The front end of a warehouse platform's frame is open: two tube ends, with leads and plugs between them. It needs closing. Heights are measured down from the deck top, widths from the centreline.

- Two rail tubes end flush with each other. Each covers 165 to 215 mm from the centreline and 4 to 74 mm down.
- A cross bar between them ends in the same plane, 4 to 24 mm down. It has four M4 threads, 10 mm deep, at 50 and 145 mm to either side, 14 mm down.
- The deck is 440 mm wide over its bent skirts, with an outside bend radius of 8 mm. It stops 1 mm short of the rail ends.
- A scanner bracket overhangs at deck-top level, so nothing may stand above it.
- It carries no load beyond knocks from feet and boxes. People will touch its edges.
- 100 a year, indoors, beside a black deck.

This is a closing plate with no structural load, so flat sheet is enough: 2 mm 5052, laser cut, with no bends and no tooling. It measures 440 x 74 mm, from the deck top to the underside of the rails, so it hides both tube ends and the deck's edge. The corners have the deck's own 8 mm radius, and the outlines run into each other.

Four 4.5 mm holes take M4 screws into the cross bar. All four lie in one row near the top, because that is where the bar is. Lower down, the rail ends back the sheet at both sides, so a kick there presses it against the tubes. Between them, 330 mm of sheet hangs 50 mm below the bar with nothing behind it. A hard kick in the middle, of a few hundred newtons, can leave it bent; the plate is then changed by its four screws.

The edges are broken by 0.3 mm in a deburring machine after cutting, since hands reach them; the model shows them sharp. The plate is then anodised black to match the deck.

The model, in CadQuery:

```python
"""End cover: x across from the centreline, y up from the floor (the deck top is y = 389), z = 0 on the rail ends and outward."""

import cadquery as cq

RAIL_OUT = 215
DECK_Z = 389
DECK_T = 4
DECK_PLAY = 1                                   # all round: between skirts and rails, and to the end covers
DECK_HALF_W = RAIL_OUT + DECK_PLAY + DECK_T
CLEAR = {3: 3.4, 4: 4.5, 5: 5.5, 6: 6.6, 8: 9, 10: 11}
RAIL_H = 70
RAIL_Z1 = DECK_Z - DECK_T
RAIL_Z0 = RAIL_Z1 - RAIL_H
END_COVER_T = 2
END_COVER_SCREWS = (-145, -50, 50, 145)
END_COVER_SCREW_Z = 375

cover = (
    cq.Workplane("XY")
    .center(0, (RAIL_Z0 + DECK_Z) / 2)
    .rect(2 * DECK_HALF_W, DECK_Z - RAIL_Z0)
    .extrude(END_COVER_T)
    .edges("|Z")
    .fillet(2 * DECK_T)
)

screw_holes = (
    cq.Workplane("XY")
    .pushPoints([(y, END_COVER_SCREW_Z) for y in END_COVER_SCREWS])
    .circle(CLEAR[4] / 2)
    .extrude(END_COVER_T)
)

result = cover.cut(screw_holes)
```
